A cargo drone stands on four splayed legs; this one serves two diagonally opposite corners. Take its upper end as origin, x outward and y toward the nearer end of the drone. The top enters a vertical 20.2 mm socket 28 mm deep, with a level bolt 16 mm down, 30 degrees from x toward y. A tie clamp with a 20.2 mm vertical bore sits 44 to 66 mm down, with an M3 bolt along x at 56 mm. A cargo rack's clamp, bore 20.4 mm, slides along the leg to (17, 28, -171). The foot turns at (109, 181, -543) and must run level, back along y, to meet a 20 mm skid tube end to end at (109, -16, -543). Landing pushes up with 330 N at the foot. Build 600 a year.

One tube can be post, strut and foot at once, with no joint where the load turns. I use 6061, 20 mm outside with a 1.5 mm wall. It is bent soft and then aged to T6, because full-hard tube could crack in the bend.

There are two bends, both of 50 mm radius, so one former makes them. The first, 102 mm down, leaves a straight vertical top for socket and tie clamp. The second turns the leg into the skid's line.

With the legs tied together, the worst sideways bending is at the rack's clamp, 92 mm in from the foot: 330 N x 92 mm = 30 N m, or 81 MPa. No hole is drilled there; that clamp only grips.

The two 3.2 mm bolt holes are up in the straight part. They are drilled after bending, so that they are true to the foot.

The model, in CadQuery:

```python
"""Right hand leg."""

import math
import cadquery as cq


def turned(x, y, angle):
    a = math.radians(angle)
    return x * math.cos(a) - y * math.sin(a), x * math.sin(a) + y * math.cos(a)


BOLT_HOLE = 3.2  # for M3 cross bolts
ARM_Z = 590
BRACE_Z = -15
EYE_R = 241
EYE_Y = 27
LEG_SOCKET_AT = 47.5
LEG_SEAT = -12
LEG_BOLT = -28
LEG_D, LEG_WALL, LEG_BEND, KNEE_Z, SKID_X, CORNER_Y, SKID_HALF = 20, 1.5, 50, 461, 278, 333, 136
FOAM_D = 40
HANGER_CLAMP_Z = 497
HANGER_BOLT_Z = 10
SKID_Z = FOAM_D / 2
BRACE_OUT = EYE_R * math.cos(math.radians(30)) + EYE_Y * math.sin(math.radians(30))
LEG_X, LEG_Y = turned(BRACE_OUT, LEG_SOCKET_AT, 30)
LEG_TOP = ARM_Z + BRACE_Z + LEG_SEAT
KNEE, CORNER = cq.Vector(LEG_X, LEG_Y, KNEE_Z), cq.Vector(SKID_X, CORNER_Y, SKID_Z)


def cross_hole(at, along, d, length=100):
    plane = cq.Plane(origin=at, xDir=(0, 0, 1), normal=along)
    return cq.Workplane(plane).circle(d / 2).extrude(length / 2, both=True)


def bent(points, radius, d, wall):
    path = cq.Wire.makePolygon(points).fillet(radius)
    plane = cq.Plane(origin=points[0], normal=points[1] - points[0])
    return cq.Workplane(plane).circle(d / 2).circle(d / 2 - wall).sweep(path, transition="transformed")


def leg_path(hand):
    """From the top, which is the origin, to the skid. Hand 1 is the rear leg at +x."""
    top = cq.Vector(LEG_X, LEG_Y, LEG_TOP)
    return [
        cq.Vector(p.x - top.x, hand * (p.y - top.y), p.z - top.z)
        for p in (top, KNEE, CORNER, cq.Vector(SKID_X, SKID_HALF, SKID_Z))
    ]


def leg_holes(hand):
    return [
        ((0, 0, LEG_BOLT - LEG_SEAT), (*turned(1, 0, 30 * hand), 0)),
        ((0, 0, HANGER_CLAMP_Z + HANGER_BOLT_Z - LEG_TOP), (1, 0, 0)),
    ]


hand = 1

part = bent(leg_path(hand), LEG_BEND, LEG_D, LEG_WALL)
for at, along in leg_holes(hand):
    part = part.cut(cross_hole(at, along, BOLT_HOLE, 30))

result = part
```
